This tank carries 15 litres of clean water in a floor cleaning robot, often with mild alkaline cleaner, at 5 to 40 °C. We need 1,000 a year.

Datum: centre of its place on a steel deck; x to the rear, y toward the robot's middle, z up.
- Room: x ±140, y from -111 to 110, z up to 297. At y = 110 stands only a fixed tube, from x = 90 to 126; its foot, 3 mm high, reaches in to x = 120, y = 101. Ahead of the tube a full tank may swell to y = 115.
- Filler at x = -34, y = 0: a push-in cap for a 114 mm bore, and a collar seal for a 130 mm neck. The neck passes a 138 mm hole and ends at z = 326. A hand must reach in.
- Front face: 22 mm holes for push-in seals, the outlet at y = 0, z = 36 and a float switch at y = 62, z = 42.
- Outer side (-y): 13 mm holes for rubber well nuts at x = 34, z = 66 and 256.
- It is not under pressure.

A hollow body with a narrower neck, at 1,000 a year, suits rotational moulding: one simple mould and no core to draw out. HDPE moulds well this way and stands the cleaner.

The body is 256 × 218 × 294 mm, which nearly fills the width and height. With 4 mm walls it holds 2.48 × 2.10 × 2.86 = 14.9 litres, less about 0.2 for the rounded edges. The rest stands in the neck: 15 litres reach about 22 mm up into it. That is only about 14 mm below the rim, and the first figure to measure.

Full, the long sides swell. As a clamped plate of 248 × 286 mm under a mean 1.6 kPa, at 900 MPa, a side gives about 1.7 mm in its middle, and two to three times that as the HDPE creeps. Toward the robot's middle there are 6 mm for it; at the tube, near the tank's edge, it gives about a fifth as much: 0.3 mm at first, but up to 1 mm with creep, which is the whole gap there. The side may then lean on the tube. The water presses the whole side with only about 110 N, so the fixed tube bears its small share; look for rubbing there on the first tanks. The outer side has 2 mm, then leans on the steel that its well nuts are screwed to. The rounded edges clear the tube's foot by 4 mm.

The body's edges have a radius of 20 mm, so the powder flows into them and the wall stays even. The neck's root is rounded as well.

All ports are cut after moulding, because the seals need true holes and a moulded wall's thickness varies. The 114 mm filler bore lets a hand in. The outlet hole lies 36 mm up, so a hose inside must reach the floor to empty the tank.

CAD program (CadQuery, mm):

```python
"""Clean tank. The brief's datum lies at x = 180, y = 0, z = 254 here; the axes point the same way."""

import cadquery as cq

SEAM = 1
SHELL_WALL = 4
LID_SEAM = 558
WELL = LID_SEAM - SEAM  # top of the panel with the 138 mm hole for the neck
THIN = 2
CHASSIS_TOP = 162
DECK_REAR = CHASSIS_TOP + 90
FRAME_TOP = WELL - SHELL_WALL
HOOP_X = 214
HOOP_TOP = FRAME_TOP - THIN
WELL_NUT_Z = (320, 510)
WELL_NUT_D = 13
TANK_X, TANK_Y, TANK_L, TANK_W, TANK_EDGE = 180, 117, 256, 218, 20
CLEAN_WALL = 4
TANK_Z, TANK_TOP, FILLER_X, FILLER_D, FILLER_BORE, FILLER_TOP = DECK_REAR + THIN, HOOP_TOP - 3, 146, 130, 114, 580  # a hand goes through the filler
TANK_FRONT = TANK_X - TANK_L / 2
OUTLET_Z = 290
FLOAT_Y = 55
FLOAT_Z = (296, 466)
SMALL_PORT = 22


def tank_form(inset=0):
    """The tank's outside as one solid, shrunk by inset."""
    top = TANK_TOP - inset
    neck = (
        cq.Workplane("XY", origin=(FILLER_X, 0, top))
        .circle(FILLER_D / 2 - inset)
        .extrude(FILLER_TOP - TANK_TOP)
    )
    return (
        cq.Workplane("XY", origin=(TANK_X, 0, TANK_Z + inset))
        .box(
            TANK_L - 2 * inset,
            TANK_W - 2 * inset,
            TANK_TOP - TANK_Z - 2 * inset,
            centered=(True, True, False),
        )
        .edges()
        .fillet(TANK_EDGE - inset)
        .union(neck)
        .edges(cq.selectors.NearestToPointSelector((FILLER_X, 0, top)))
        .fillet(8 + inset)
        .faces(">Z")
        .edges()
        .fillet(7 - inset)
    )


t = CLEAN_WALL

filler = (
    cq.Workplane("XY", origin=(FILLER_X, 0, FILLER_TOP))
    .circle(FILLER_BORE / 2)
    .extrude(-(t + 2))
)
small_ports = (
    cq.Workplane("YZ", origin=(TANK_FRONT, 0, 0))
    .pushPoints([(0, OUTLET_Z), (TANK_Y - FLOAT_Y, FLOAT_Z[0])])
    .circle(SMALL_PORT / 2)
    .extrude(t + 2)
)
well_nuts = (
    cq.Workplane("XZ", origin=(0, -TANK_W / 2, 0))
    .pushPoints([(HOOP_X, z) for z in WELL_NUT_Z])
    .circle(WELL_NUT_D / 2)
    .extrude(-(t + 2))
)

result = (
    tank_form()
    .cut(tank_form(t))
    .cut(filler)
    .cut(small_ports)
    .cut(well_nuts)
)
```
